A round plastic indicator on top of a valve's air drive shows which way the valve stands. One screw holds it on the drive's shaft.

- Shaft: M6 thread, 18 mm deep, in nickel-plated steel. Its end lies 1 mm below the indicator's top.
- Indicator: flat ABS top with an opening for the shaft, 16.5 mm long and 12.5 mm wide, which the screw must span. Coloured inserts begin 15 mm from the shaft's axis, so keep the head within 30 mm diameter.
- The shaft's flats turn the indicator. The screw only keeps it from lifting off through vibration or a knock.
- It is fitted and removed with a flat screwdriver, in any position of the shaft.
- It turns in the open, where people may touch it, so no sharp corners on top.
- Rain, sun and cleaning liquids, up to 60 °C.
- 5,000 a year.

Little force acts here, since the shaft's flats do the turning. A moulded PA6 screw is enough. It can't rust, and it is softer than the steel thread it goes into.

The head is 20.5 mm wide, so it covers the 16.5 mm opening and rests on 2 mm of the indicator at each end. Its top is a low dome, 6.5 mm high, with nothing to catch a hand. Two crossed slots, 1.6 mm wide and 3 mm deep in the middle, take a flat screwdriver at every quarter turn.

A solid head and shank would sink as they cool. The shank therefore has a core hole, 3 mm wide at the tip and 2.6 at the head, which leaves about 1.6 mm of wall at the thread's crests and about 1 mm under its roots. A ring-shaped hollow, 2 mm deep, lightens the head from below and leaves its outer rim to press on the indicator.

The shank is 16 mm long. After the 1 mm gap, 15 mm reaches into the shaft, short of the thread's end.

CAD program (build123d, mm):

```python
"""Indicator screw."""

from build123d import *

M6 = (6, 1, 5, 15, 17)
KNOB_D, KNOB_H, CROSS_L, CROSS_W, CROSS_DEPTH = 20.5, 6.5, 21, 1.6, 3
KNOB_L, KNOB_HOLLOW = 16, 2
CUT = Mode.SUBTRACT

r = M6[0] / 2
with BuildPart() as screw:
    with BuildSketch(Plane.XZ):
        with BuildLine():
            TangentArc((0, KNOB_H), (KNOB_D / 2, 1), tangent=(1, 0))
            Polyline((KNOB_D / 2, 1), (KNOB_D / 2, 0), (r + 4, 0), (r + 2, KNOB_HOLLOW), (r + 0.5, KNOB_HOLLOW), (r, 0), (r, -KNOB_L),
                     (r / 2, -KNOB_L), (r / 2 - 0.2, 0), (0, 0), (0, KNOB_H))
        make_face()
    revolve(axis=Axis.Z)
    for plane in (Plane.XZ, Plane.YZ):  # cross recess
        with BuildSketch(plane):
            Polygon((-1, KNOB_H - CROSS_DEPTH), (1, KNOB_H - CROSS_DEPTH), (CROSS_L / 2, KNOB_H), (-CROSS_L / 2, KNOB_H), align=None)
        extrude(amount=CROSS_W / 2, both=True, mode=CUT)

result = screw.part
```
